Between two servos at a robot's shoulder, one bracket must carry the whole arm. Take the centre of the first servo's horn face as datum; its shaft points sideways, and the horn has four M3 threads on a 14 mm circle. In the middle of either servo's horn, a screw with a head 5.6 mm across goes in through the bracket. The second axis runs fore and aft, 32 mm out and 21 mm up. There the second servo's horn faces one way at 26 mm from the middle, its four threads turned 45° from upright. A pivot nut ends at 25.4 mm the other way, followed by a flanged bearing 8 mm across and 4 wide. The arm with its load puts 0.55 N m of bending on the first horn, and either servo can add 1.08 N m. Leads are tied along the bracket. It works indoors, and 4,000 are made a year.

The second servo must be held at both ends, so the bracket is a U with its web on the first horn and an eye on each arm. It is cut by laser from 2 mm aluminium 5052-H32 and bent on a press brake; 4,000 a year are few for a die.

Upright arms wide enough to reach the raised axis would measure 25 + 21 = 46 mm. Instead, 25 mm wide arms lean at 45° toward it. They start straight, and the 3 mm fillet in the crook begins 4.6 mm above the back of the web. The bend ends at 4 mm, so its edges stay square.

The arms are 52 mm apart, 0.6 more than the servo unit. Both eyes have 8.01 mm seats, reamed in line after bending, and a 3.2 mm hole in each arm takes a cable tie.

The bearing passes no torque, so bending and stall torque, together 550 + 1080 = 1630 N mm at most, twist the half of the web on the second horn's side. The first horn's screw heads take up this twist before it reaches the middle of their holes, so only the 8 mm hole counts, and leaves 25 − 8 = 17 mm: 3 × 1630 / (17 × 2²) = 72 N/mm², about two thirds of the shear yield.

The model, in CadQuery:

```python
"""Shoulder bracket. The origin is the centre of the first horn's face; z points out along its shaft, and y up."""

import math
import cadquery as cq

T = 2
BEND_R = 2  # one sheet thickness, so that the bends don't crack
STRIP = 25
CENTRE_HOLE = 8
BOLT_HOLE = 3.2
BOLT_R = 7
U_SPAN = 56
U_INSIDE = U_SPAN / 2 - T
ARM_HOLE = 20
WEB_HOLE = 21.5
SHOULDER_REACH = 32
SHOULDER_RISE = 21
SHOULDER_SLANT = 45
SHOULDER_CROOK_R = 3
SHOULDER_BACK_R = 20
BEARING_D = 8
SEAT = BEARING_D + 0.01  # H7, a push fit; both arms have it, so that a bracket goes on either way round
SEAT_LEAD_IN = 0.3
FROM_EDGE = (True, True, False)


def horn_pattern(workplane, angle=0, centre=CENTRE_HOLE):
    return workplane.circle(centre / 2).polarArray(BOLT_R, angle, 360, 4).circle(BOLT_HOLE / 2)


SLANT = cq.Vector(math.sin(math.radians(SHOULDER_SLANT)), math.cos(math.radians(SHOULDER_SLANT)))
SHOULDER_KNEE = SHOULDER_REACH - SHOULDER_RISE / math.tan(math.radians(SHOULDER_SLANT))
SHOULDER_MITRE = STRIP / 2 * math.tan(math.radians(SHOULDER_SLANT / 2))


def u_bracket(arm, height):
    """A U with its web on z = 0 and its arms, cut to the profile arm, at both ends of x."""
    inside = (
        cq.Workplane("XY", origin=(0, 0, T))
        .box(2 * U_INSIDE, 4 * STRIP, height, centered=FROM_EDGE)
        .edges("|Y and <Z")
        .fillet(BEND_R)
    )
    bracket = (
        cq.Workplane("XY")
        .box(U_SPAN, 4 * STRIP, height, centered=FROM_EDGE)
        .edges("|Y and <Z")
        .fillet(BEND_R + T)
        .cut(inside)
        .intersect(arm)
    )
    bracket = (
        bracket.faces("<X or >X")
        .edges("%CIRCLE")
        .filter(lambda edge: math.isclose(edge.radius(), SEAT / 2))
        .chamfer(SEAT_LEAD_IN)
    )
    web_holes = (
        horn_pattern(cq.Workplane("XY"))
        .pushPoints([(-WEB_HOLE, 0), (WEB_HOLE, 0)])
        .circle(BOLT_HOLE / 2)
        .extrude(T)
    )
    return bracket.cut(web_holes)


eye, half = cq.Vector(SHOULDER_RISE, SHOULDER_REACH), cq.Vector(SLANT.y, -SLANT.x) * (STRIP / 2)
crook, back = (STRIP / 2, SHOULDER_KNEE - SHOULDER_MITRE), (-STRIP / 2, SHOULDER_KNEE + SHOULDER_MITRE)
tip, start, end = eye + SLANT * (STRIP / 2), eye + half, eye - half
outline = (
    cq.Workplane("YZ")
    .moveTo(-STRIP / 2, 0)
    .lineTo(STRIP / 2, 0)
    .lineTo(*crook)
    .lineTo(start.x, start.y)
    .threePointArc((tip.x, tip.y), (end.x, end.y))
    .lineTo(*back)
    .close()
    .extrude(U_SPAN, both=True)
    .edges(cq.selectors.NearestToPointSelector((0, *crook)))
    .fillet(SHOULDER_CROOK_R)
    .edges(cq.selectors.NearestToPointSelector((0, *back)))
    .fillet(SHOULDER_BACK_R)
)
arm_holes = (
    horn_pattern(cq.Workplane("YZ", origin=(0, eye.x, eye.y)), SHOULDER_SLANT, SEAT)
    .moveTo(-SLANT.x * ARM_HOLE, -SLANT.y * ARM_HOLE)
    .circle(BOLT_HOLE / 2)
    .extrude(U_SPAN, both=True)
)
arm = outline.cut(arm_holes)

result = u_bracket(arm, SHOULDER_REACH + STRIP)
```
